Rear half of a toy's radio handset, 200,000 a year. Datum, in mm: x right, y up, z = 0 at the front face.
1. It meets the front half at z -7.4. Outline, mirrored in x: a curve through (0, 5.7), (13, 3.8), (25, 0), (36.5, 7.6), (40, 21), (33, 36.3), (19.5, 40.8), (10, 39.3), then straight to (5.3, 47.4) and across. A round stub, 5.7 thick at its root and split between the halves, stands on the middle of the top edge and ends at y 51.
2. The front's hollow spigots, 3.7 thick, end at z -7.3, at (±32.2, 30) and (±33.2, 13.4). They take 2.3 x 6 screws from behind. The circuit board's back is at z -6.8.
3. Hold two AA cells, up to 14.5 x 50.5, with sprung contacts. A reversed cell must not touch the plus contacts, whose pips stand 1.1 off the end walls. The contacts are plates 0.3 thick; their tabs, 2.4 wide and in line with the cells, press into slots in the bay's floor.
4. A 1.4 thick door closes the cells in, with a tongue 5.6 wide at its left end and an M2 screw at (35, 22.4), in an ear 6.2 across that reaches z -19.4.
5. No deeper than z -30.
6. A 90 N pull must not part the halves.

The cells set the shape. Side by side they need a bay of 57 x 29 mm, which leaves 6.5 mm in length for the contacts and their springs. The bay's floor is at z -9.6 and the back at -25.6, just deep enough for two cells under the door.

It is an ABS moulding with 1.4 mm outer walls, down to about 0.9 mm in the lip beside the door. Above y 28 the back steps forward to z -10.7 except round the bay, and pockets core out the corners, to keep the plastic beside the cells thin. It stays thickest where walls meet.

Four counterbores, the lower two 16.9 mm deep and the upper two 2 mm deep from the step, bring the screw heads to z -8.7, so short screws reach the front's spigots. A 90 N pull is 22.5 N a screw, about 1.5 MPa of shear in the 1.3 mm under each head.

A rib beside each plus contact stands about 0.4 mm beyond its pip and stops the flat end of a reversed cell. The door lies on ledges; the back has a slot for its tongue and a hole for a brass M2 insert.

The part in build123d (millimetres):

```python
"""Handset back."""

import functools
from math import acos, atan2, cos, degrees, hypot, radians, sin, tan
from build123d import *

DRAFT = 0.7
LEAN = tan(radians(DRAFT))
CLEAR_D = 2.5
COUNTERBORE_D = 4.8
TUBE_D = 7.0
SEAT = 1.4
LEAD_IN = 0.3
BOARD_T = 1.2
RIB_T = 1.2
PAD_OUTLINE = [(0, 5.7), (8, 5.4), (13, 3.8), (19, 1), (25, 0), (31, 2.1), (36.5, 7.6), (39.5, 15), (40, 21), (38, 29.5), (33, 36.3),
               (26.5, 39.9), (19.5, 40.8), (13, 40), (10, 39.3)]
PAD_TOWER, STUB_W, STUB_TOP = (5.3, 47.4), 5.4, 51
PAD_WALL = 1.4
PAD_SPLIT = -7.4
PAD_BACK = -25.6
MAT_Z = -5.6
PAD_SCREWS, PAD_SEAT_Z, PAD_SPIGOT_D, DOOR_SCREW_X = [(32.2, 30), (33.2, 13.4)], -8.7, 3.7, 35
BOARD_RIBS = (-6, 6, 21)
BAY_L = 57
BAY_W = 29
BAY_Y = 22.4
BAY_FLOOR = -9.6
AA_D = 14.3
DOOR_T = 1.4
TONGUE_W = 5.6
CONTACT_T = 0.3
PIP_H = 0.8
TAB_W = 2.4
LEDGE = 1.1
DOOR_EAR_D = 6.2
DOOR_EAR_H = 6.2
INSERT_D = 3
INSERT_L = 3
GUARD_Y, GUARD_PROUD, SIGN_X, SIGN_L = 3.8, 0.4, 20, 5  # ribs that keep a reversed cell off the plus pips, and the signs in the bay's floor
PAD_STEP_Y, PAD_STEP_Z, HUMP_X, HUMP_TOP = 28, -10.7, 30.2, 39  # above the step only the bay has the full depth
LOBE_POCKET = [(30.2, 5.1, 1.3), (14.6, 5.6, 0.9), (21, 4.2, 2.1), (25, 3.9, 2.4)]  # corner circles of the corings round the bay
CORNER_POCKET = [(30.2, 5.2, 1.2), (34, 8.4, 1.1), (31, 8.2, 1.1)]
SIDE_POCKET = [(35.6, 19.8, 2.7), (35.3, 23.9, 2.7), (32.4, 24.2, 2.4), (32.4, 19.5, 2.4)]
EAR_POCKET = (36.8, 16.8, 2.6)
TOWER_POCKET = [(6.2, 39.6, 1.4), (2.9, 44.3, 1.5), (-2.9, 44.3, 1.5), (-6.2, 39.6, 1.4)]


def polar(r, angle, at=(0, 0)):
    return at[0] + r * cos(radians(angle)), at[1] + r * sin(radians(angle))


def both_sides(spots):
    return [(side * x, *rest) for x, *rest in spots for side in ((1, -1) if x else (1,))]


def polygon(points, plane=Plane.XY):
    with BuildSketch(plane) as sketch:
        Polygon(*points, align=None)
    return sketch.sketch


def half_section(rows):
    """Rows (r, z), to be revolved about z."""
    return polygon(rows, Plane.XZ)


def discs(spots, d, z):
    with BuildSketch(Plane.XY.offset(z)) as sketch:
        with Locations(*spots):
            Circle(d / 2)
    return sketch.sketch


def rectangles(spots, w, h, z):
    with BuildSketch(Plane.XY.offset(z)) as sketch:
        with Locations(*spots):
            Rectangle(w, h)
    return sketch.sketch


def belt(circles, grow=0.0, z=0.0):
    """The outline drawn tight round circles (x, y, r), listed anticlockwise."""
    pairs = list(zip(circles, circles[1:] + circles[:1]))
    ways = [degrees(atan2(b[1] - a[1], b[0] - a[0]) - acos((a[2] - b[2]) / hypot(b[0] - a[0], b[1] - a[1]))) for a, b in pairs]
    on = lambda c, way: (*polar(c[2] + grow, way, c), z)
    edges = []
    for (a, b), before, way in zip(pairs, ways[-1:] + ways, ways):
        edges.append(Edge.make_three_point_arc(on(a, before), on(a, before + (way - before) % 360 / 2), on(a, way)))
        edges.append(Edge.make_line(on(a, way), on(b, way)))
    return Wire(edges)


def corners(w, h, r, x=0, y=0):
    return [(x + i * (w / 2 - r), y + j * (h / 2 - r), r) for i, j in ((1, -1), (1, 1), (-1, 1), (-1, -1))]


def drawn(circles, z0, z1, grow=0.0, lean=LEAN):
    """A belt's outline drawn from z0 to z1, narrowing by its draft."""
    return Solid.make_loft([belt(circles, grow, z0), belt(circles, grow - lean * abs(z1 - z0), z1)], ruled=True)


def peg(at, way, d, length, lean=LEAN):
    """A round peg, d across at its start, narrowing by its draft."""
    place = Plane(origin=at, z_dir=way)
    return Solid.make_cone(d / 2, d / 2 - lean * length, length, place) if lean else Solid.make_cylinder(d / 2, length, place)


def post(x, y, z0, z1, d, lean=LEAN):
    return peg((x, y, z0), (0, 0, z1 - z0), d, abs(z1 - z0), lean)


def block(x0, x1, y0, y1, z0, z1):
    return Solid.make_box(abs(x1 - x0), abs(y1 - y0), abs(z1 - z0), Plane((min(x0, x1), min(y0, y1), min(z0, z1))))


def fin(x0, x1, y0, y1, z0, z1, lean=LEAN):
    """A rib or lug from z0 to z1, narrowing by its draft."""
    (x0, x1), (y0, y1) = sorted((x0, x1)), sorted((y0, y1))
    ring = lambda z, e: Wire.make_polygon([(x0 + e, y0 + e, z), (x1 - e, y0 + e, z), (x1 - e, y1 - e, z), (x0 + e, y1 - e, z)])
    return Solid.make_loft([ring(z0, 0), ring(z1, lean * abs(z1 - z0))], ruled=True)


def turned(rows, x=0, y=0):
    """A body of revolution about z through rows (r, z)."""
    return Solid.revolve(half_section(rows).face(), 360, Axis.Z).moved(Pos(x, y))


def pin_hole(x, y, mouth, floor, d, lean=0.0):
    """A bore with a lead-in chamfer at its mouth, d across at its floor."""
    r, inward = d / 2 + lean * abs(mouth - floor), 1 if floor > mouth else -1
    return turned([(0, mouth), (r + LEAD_IN, mouth), (r, mouth + inward * LEAD_IN), (d / 2, floor), (0, floor)], x, y)


def screw_seat(x, y, seat, mouth, through=SEAT, d=COUNTERBORE_D):
    """A drafted counterbore from its mouth to the seat, and the clearance hole beyond."""
    end = seat + (through if seat > mouth else -through)
    return turned([(0, mouth), (d / 2 + LEAN * abs(seat - mouth), mouth), (d / 2, seat), (CLEAR_D / 2, seat), (CLEAR_D / 2, end), (0, end)], x, y)


PAD_BOARD_Z = MAT_Z - BOARD_T
SPIGOT_END = PAD_BOARD_Z - 0.5
EAR_FLOOR = PAD_BACK + DOOR_EAR_H
AA_Y, AA_Z = (BAY_Y + BAY_W / 4, BAY_Y - BAY_W / 4), BAY_FLOOR - AA_D / 2


def pad_line(inset):
    """Points along the handset's outline, from the left foot of the tower round to the right one, drawn in by inset."""
    line = [Vector(-x, y) for x, y in PAD_OUTLINE[:0:-1]] + [Vector(*p) for p in PAD_OUTLINE]
    curve = Edge.make_spline(line)
    line = [p + curve.tangent_at(p).rotate(Axis.Z, 90) * inset for p in line]
    foot = Vector(PAD_OUTLINE[-1][0] - 0.55 * inset, PAD_OUTLINE[-1][1] - 1.15 * inset)
    return [(-foot.X, foot.Y), *((p.X, p.Y) for p in line[1:-1]), (foot.X, foot.Y)]


def pad_outline(inset, z):
    line, (x, y) = [(*p, z) for p in pad_line(inset)], (PAD_TOWER[0] - 0.58 * inset, PAD_TOWER[1] - inset)
    tower = Wire.make_polygon([line[-1], (x, y, z), (-x, y, z), line[0]], close=False)
    return Wire([Edge.make_spline(line), *tower.edges()])


def pad_body(inset, z, edge=0.0):
    """From the split to z, with draft and a rounded edge."""
    body = Solid.make_loft([pad_outline(inset, PAD_SPLIT), pad_outline(inset + LEAN * abs(z - PAD_SPLIT), z)], ruled=True)
    return body.fillet(edge, body.edges().group_by(Axis.Z)[-1 if z > PAD_SPLIT else 0]) if edge else body


def stub(way):
    cone = peg((0, PAD_TOWER[1] - 1, PAD_SPLIT), (0, 1, 0), STUB_W + 0.4, STUB_TOP - PAD_TOWER[1] + 1, 0.06)
    return cone.fillet(0.7, cone.edges().filter_by(GeomType.CIRCLE).sort_by(Axis.Y)[-1:]) & block(-9, 9, 40, 60, PAD_SPLIT, PAD_SPLIT + way * 9)


def bay(grow, z0, z1):
    return drawn(corners(BAY_L, BAY_W, 2.5, 0, BAY_Y), z0, z1, grow, -LEAN)


def contact_tabs():
    return [(side * (BAY_L - CONTACT_T) / 2, y) for side in (-1, 1) for y in AA_Y]


def tongue_slot():
    return fin(-BAY_L / 2 - 3, -BAY_L / 2 + 0.3, BAY_Y - TONGUE_W / 2 - 0.4, BAY_Y + TONGUE_W / 2 + 0.4, PAD_BACK + PAD_WALL, PAD_SPLIT, -LEAN)


def door_recess():
    """The rebate with a ledge along both sides of the bay, and the well for the door's ear."""
    r = DOOR_EAR_D / 2 + 0.2
    return [drawn(corners(BAY_L + 0.5, BAY_W + 2 * LEDGE, 2.5, 0, BAY_Y), PAD_BACK + DOOR_T, PAD_BACK - 1, 0, -LEAN),
            drawn([(DOOR_SCREW_X, BAY_Y, r), (BAY_L / 2 - 2, BAY_Y, r)], EAR_FLOOR, PAD_BACK - 1, 0, -LEAN)]


def shoulder_relief():
    """What is taken off the back round the top of the bay, so that no thick wall stands there."""
    hump = drawn(corners(2 * HUMP_X, 2 * (HUMP_TOP - BAY_Y), 3.9, 0, BAY_Y), PAD_BACK - 1, PAD_STEP_Z + 1, 0, -LEAN)
    return fin(-50, 50, PAD_STEP_Y, 60, PAD_BACK - 1, PAD_STEP_Z).cut(hump)


def polarity():
    """Guard ribs beside the plus pips, and the signs sunk in the floor."""
    guards, signs = [], []
    for y, side in zip(AA_Y, (-1, 1)):
        guards.append(fin(side * (BAY_L / 2 + 0.6), side * (BAY_L / 2 - CONTACT_T - PIP_H - GUARD_PROUD - 0.1), y - side * GUARD_Y, y - side * (GUARD_Y + RIB_T), BAY_FLOOR, AA_Z - 3))
        bar = lambda x, w, h: fin(x - w / 2, x + w / 2, y - h / 2, y + h / 2, BAY_FLOOR, BAY_FLOOR + 0.3, 0.5)
        signs += [bar(side * SIGN_X, SIGN_L, 1).fuse(bar(side * SIGN_X, 1, SIGN_L)), bar(-side * SIGN_X, SIGN_L, 1)]
    return guards, signs


@functools.cache
def make_handset_back():
    floor, deck = PAD_BACK + PAD_WALL, BAY_FLOOR + 1.2
    screws, (guards, signs), r = both_sides(PAD_SCREWS), polarity(), INSERT_D / 2 + 1.3
    lobe, nook = drawn(LOBE_POCKET, deck, floor).fuse(drawn(CORNER_POCKET, deck, floor)), post(*EAR_POCKET[:2], deck, floor, EAR_POCKET[2])
    boss = drawn([(DOOR_SCREW_X + 5, BAY_Y, r), (DOOR_SCREW_X, BAY_Y, r)], EAR_FLOOR + INSERT_L + 2.2, EAR_FLOOR, 0, -LEAN)
    ear_side = drawn(SIDE_POCKET, deck, EAR_FLOOR + PAD_WALL).cut(boss).fuse(nook)
    with BuildPart() as shell:
        add([pad_body(0, PAD_BACK, 0.6).cut(shoulder_relief()), stub(-1)])
        add(pad_body(PAD_WALL, deck), mode=Mode.SUBTRACT)
        add([lobe, lobe.mirror(Plane.YZ), drawn(SIDE_POCKET, deck, floor).fuse(nook).mirror(Plane.YZ), ear_side, drawn(TOWER_POCKET, deck, PAD_STEP_Z + PAD_WALL)], mode=Mode.SUBTRACT)
        extrude(discs(screws, TUBE_D - 0.8, PAD_BOARD_Z), amount=deck - PAD_BOARD_Z, taper=-DRAFT)
        extrude(rectangles([(x, BAY_Y) for x in BOARD_RIBS], 1, 20, deck), amount=PAD_BOARD_Z - deck, taper=DRAFT)
        add(bay(0, BAY_FLOOR, PAD_BACK - 1).cut(*guards), mode=Mode.SUBTRACT)
        for cut in (*door_recess(), *signs, tongue_slot(), pin_hole(DOOR_SCREW_X, BAY_Y, EAR_FLOOR, EAR_FLOOR + INSERT_L + 1, INSERT_D - 0.06, LEAN)):
            add(cut, mode=Mode.SUBTRACT)
        extrude(rectangles(contact_tabs(), CONTACT_T, TAB_W - 0.06, BAY_FLOOR), amount=deck - BAY_FLOOR, mode=Mode.SUBTRACT)
        add([pin_hole(x, y, PAD_BOARD_Z, SPIGOT_END - 0.1, PAD_SPIGOT_D + 0.1) for x, y in screws], mode=Mode.SUBTRACT)
        add([screw_seat(x, y, PAD_SEAT_Z, PAD_BACK, d=COUNTERBORE_D - 0.2) for x, y in screws], mode=Mode.SUBTRACT)
    return shell.part


result = make_handset_back()
```
